Design the support for the rear lift shaft. An orchard carrier has one at each side, ten a year in all.

The shaft lies across the machine. It is nominally 60 mm in diameter, ground to 59.8, and does not turn; the lift frame swings on it. With x measured rearward from the front axle and heights from the ground, its axis is at x = 2,000, height 500. Ahead stands a cross plate with its rear face at x = 1,920, reaching well below and above the shaft. Behind is the tail plate, front face at x = 2,075, whose lower edge is at height 690. A keeper plate holds the shaft with two M10 screws, 42 apart and 39 above the axis.

The lift ram pulls the shaft rearward with up to 56 kN, shared by both sides. The bores must line up across 800 mm. Expect mud and fertiliser.

Each side takes 28 kN, pulling away from the cross plate, so the long weld belongs there. The lug is a flat S355 plate, 15 mm thick, standing fore and aft. Its front edge runs from height 400 to 735, which gives 335 mm of seam. At the rear it reaches 45 mm up the tail plate, which steadies it.

On the shaft the pressure is 28,000 / (60 x 15) = 31 MPa. About 45 mm of steel remains between the hole and the rear edge. The lower edge slopes up to the rear and ends in a 50 mm corner, because little load passes there.

The blank is laser cut, and its edges are brushed. The bore is then finished to 60.1 mm while the plate is still flat, clamped through four 6.6 mm holes. In the hull both lugs are set on a dummy shaft before welding, which lines up the bores without a long boring bar. The two keeper holes are tapped M10, and paint follows the welding.

CAD program (FreeCAD, mm):

```python
"""Lift lug."""

import FreeCAD as App
import Part
from FreeCAD import Vector

CLEAR = {3: 3.2, 4: 4.5, 5: 5.5, 6: 6.6, 8: 9, 10: 11, 12: 13.5, 16: 17.5}
PLATE_T = 10
LUG_T = 15
EDGE_BREAK = 0.3  # brushed onto the cut edges that a hand meets, on pieces too large to tumble


def grid(us, vs):
    return [(u, v) for u in us for v in vs]


def either(half):
    return (-half, half)


def about(centre, points):
    return [(centre[0] + u, centre[1] + v) for u, v in points]


WHEELBASE = 1780
MOTOR_PLATE_HALF = 140
TAIL_X = 2075
CROSS_X = (WHEELBASE - MOTOR_PLATE_HALF, WHEELBASE + MOTOR_PLATE_HALF - PLATE_T)
PIN_D = 60
LUG_BORE = PIN_D + 0.1
LUG_CLAMPS = grid(either(45), (-40, 80))
KEEPER_W = 30
KEEPER_PITCH = 42
KEEPER_SLOT = 6
LIFT_X = 2000
LIFT_Z = 500


def pierce(part, d, points):
    """Round holes through the lug, at points (x, z)."""
    return part.cut([Part.makeCylinder(d / 2, LUG_T, Vector(x, -LUG_T / 2, z), Vector(0, 1, 0)) for x, z in points])


def break_edges(part, t, size):
    """Breaks the cut edges of the sheet piece at hand, on both faces; holes for small screws and clinch nuts stay square. Size 0 leaves it as cut."""
    if not size:
        return part
    square = [e for e in part.Edges if abs(abs(e.CenterOfMass.y) - t / 2) < 1e-3]
    return part.makeChamfer(size, [e for e in square if not e.isClosed() or 2 * e.Curve.Radius > CLEAR[10]])


def keeper_offset(pin_d):
    """From a pin's axis to the screws of its keeper plate."""
    return pin_d / 2 - KEEPER_SLOT + KEEPER_W / 2


def keeper_bolts(centre, pin_d):
    return about(centre, grid(either(KEEPER_PITCH / 2), (keeper_offset(pin_d),)))


edge_break = EDGE_BREAK

start = CROSS_X[1] + PLATE_T
corners = [(start, LIFT_Z - 100), (TAIL_X, LIFT_Z - 65), (TAIL_X, 735), (start, 735)]
outline = Part.makePolygon([Vector(x, -LUG_T / 2, z) for x, z in corners + corners[:1]])
part = Part.Face(outline).extrude(Vector(0, LUG_T, 0))
low_corner = Vector(TAIL_X, 0, LIFT_Z - 65)
part = part.makeFillet(50, [e for e in part.Edges if (e.CenterOfMass - low_corner).Length < 1e-3])
part = pierce(part, LUG_BORE, [(LIFT_X, LIFT_Z)])
part = pierce(part, CLEAR[6], about((LIFT_X, LIFT_Z), LUG_CLAMPS))
part = pierce(part, 10, keeper_bolts((LIFT_X, LIFT_Z), PIN_D))
part = break_edges(part, LUG_T, edge_break)

result = part
Part.show(result)
```
